- One of four legs, at right angles to each other, that carry the column of a camera robot.
- Distances run outward from the column's axis, heights up from the floor.
- Above: a steel base plate, 400 mm across with a 120 mm hole, underside at 140 mm. The leg is welded to it.
- Below: a steel pad, 60 mm across, centred at 600 mm, top at 60 mm. An M16 levelling stem passes through it and ends at 90 mm.
- The outer end is closed by a catalogue plug that reaches 18 mm in.
- Worst load at the stem: 2.8 kN up or down, or 1.4 kN sideways.
- The complete pedestal must stand within a 1.5 m circle.
- Indoor studio floor, knocks from equipment cases.
- 1200 a year.

The leg is a beam that takes its load 400 mm beyond the base plate, and it fills a height of 80 mm between plate and pad. Box section in S235 is stiff both ways, welds easily and needs only a saw cut and one drilled hole.

I take 100 × 80 × 4 mm. At the plate's edge, 2800 × 400 / 33,500 gives about 33 MPa, so the wall has ample reserve for knocks.

The leg starts 70 mm from the axis. At 50 mm its corners would touch those of the next leg. That leaves 130 mm under the plate for the welds. It ends at 650 mm, so the plug's 18 mm skirt stays clear of the stem.

The stem's hole is 20 mm, in the lower wall only. It gives the M16 stem 2 mm all round, since the pad carries the thread, and the closed top keeps dirt out.

CAD program (CadQuery, mm):

```python
"""Leg. X runs outward from the column's axis; Z = 0 is the leg's mid-height, 100 mm above the floor."""

import cadquery as cq

LEG_W = 100
LEG_H = 80
LEG_WALL = 4
LEG_R = 8
LEG_FROM = 70
LEG_TO = 650
PAD_AT = 600
PAD_HOLE = 20

bore = (
    cq.Workplane("YZ", origin=(LEG_FROM, 0, 0))
    .rect(LEG_W - 2 * LEG_WALL, LEG_H - 2 * LEG_WALL)
    .extrude(LEG_TO - LEG_FROM)
    .edges("|X")
    .fillet(LEG_R - LEG_WALL)
)
pad_hole = cq.Workplane("XY", origin=(PAD_AT, 0, 0)).circle(PAD_HOLE / 2).extrude(-LEG_H)

result = (
    cq.Workplane("YZ", origin=(LEG_FROM, 0, 0))
    .rect(LEG_W, LEG_H)
    .extrude(LEG_TO - LEG_FROM)
    .edges("|X")
    .fillet(LEG_R)
    .cut(bore)
    .cut(pad_hole)
)
```
